First gear of a robot's main drive, on the servomotor's shaft.
- Mates with a hardened spur wheel: module 2, 70 teeth, 20° pressure angle, 18 mm wide, centre distance 90 mm.
- Motor shaft: Ø22, 55 long, with a 6 mm key from 8 to 53 mm from the motor's face. The wheel's teeth lie 35 to 53 mm from that face.
- Motor torque 11 Nm, 33 Nm at peaks, in both directions, up to 4,500 rpm, in an oil bath.
- The gear must come out with the motor through a bore of Ø50.
- It may not creep along the shaft.
- Two in each machine, 600 a year. The shop can hob and harden, but not grind tooth flanks.

At a distance of 90 mm, the wheel's 70 teeth leave 20 for this gear: 40 mm pitch diameter and 44 outside, which passes the Ø50 bore.

A peak of 33 Nm is 1,650 N at the teeth. Over the wheel's 18 mm that bends them with about 1,650 / (18 × 2 × 0.32) = 143 MPa, light for case-hardened 16MnCr5. Hardening is there for wear over many reversals. The teeth are 20 wide, so the wheel stays covered if the gear sits 1 mm off.

The key carries the torque. Its groove leaves 3.4 mm under the tooth roots. A hub of Ø34 × 20 on the motor's side lengthens the seat and takes an M6 set screw opposite the groove, which only stops creeping.

The blank is turned, hobbed and hardened, and its bore ground. The flanks stay as hobbed, with 0.1 mm of backlash cut in.

The part in CadQuery (millimetres):

```python
"""Large pinion. z = 0 is the teeth's end away from the motor, 54 mm from the motor's face; z runs towards the motor."""

import math
import cadquery as cq

module, teeth, width, bore = 2, 20, 20, 22
hub, hub_length, key, screw = 34, 20, 6, 6
backlash = 0.1
edge = 0.3
length = width + hub_length
keyway_top = bore / 2 + 2.8  # DIN 6885


def polar(radius, angle):
    return radius * math.cos(math.radians(angle)), radius * math.sin(math.radians(angle))


def involute(module, teeth, radius, backlash):
    """Half the angle that a 20 degree tooth spans at a radius."""
    pitch, pressure = module * teeth / 2, math.radians(20)
    roll = math.acos(min(1, pitch * math.cos(pressure) / radius))
    return math.degrees((math.pi * module / 2 - backlash) / (2 * pitch) + math.tan(pressure) - pressure - math.tan(roll) + roll)


def toothed():
    """The outline of a spur gear, with a tooth on +x."""
    pitch = module * teeth / 2
    root, tip = pitch - 1.25 * module, pitch + module
    low = pitch * math.cos(math.radians(20))
    flank = [(r, involute(module, teeth, r, backlash)) for r in (low, (low + tip) / 2, tip)]
    foot, step = flank[0][1], 360 / teeth
    outline = cq.Workplane("XY").moveTo(*polar(root, -foot))
    for k in range(teeth):
        up, down = ([polar(r, k * step + side * a) for r, a in flank] for side in (-1, 1))
        outline = (
            outline.lineTo(*up[0])
            .threePointArc(up[1], up[2])
            .threePointArc(polar(tip, k * step), down[2])
            .threePointArc(down[1], down[0])
            .lineTo(*polar(root, k * step + foot))
            .lineTo(*polar(root, (k + 1) * step - foot))
        )
    return outline.close()


# Body and teeth.
wheel = (
    toothed().extrude(width)
    .faces(">Z").workplane().circle(hub / 2).extrude(hub_length)
    .faces(">Z").workplane().hole(bore)
)
wheel = wheel.edges(">Z").chamfer(edge)
wheel = wheel.edges(cq.selectors.NearestToPointSelector((0, 0, 0))).chamfer(edge)

keyway = cq.Workplane("XY").box(keyway_top, key, length, centered=(False, True, False))
screw_hole = cq.Workplane("YZ", origin=(0, 0, width + hub_length / 2)).circle(screw / 2).extrude(-hub)

result = wheel.cut(keyway).cut(screw_hole)
```
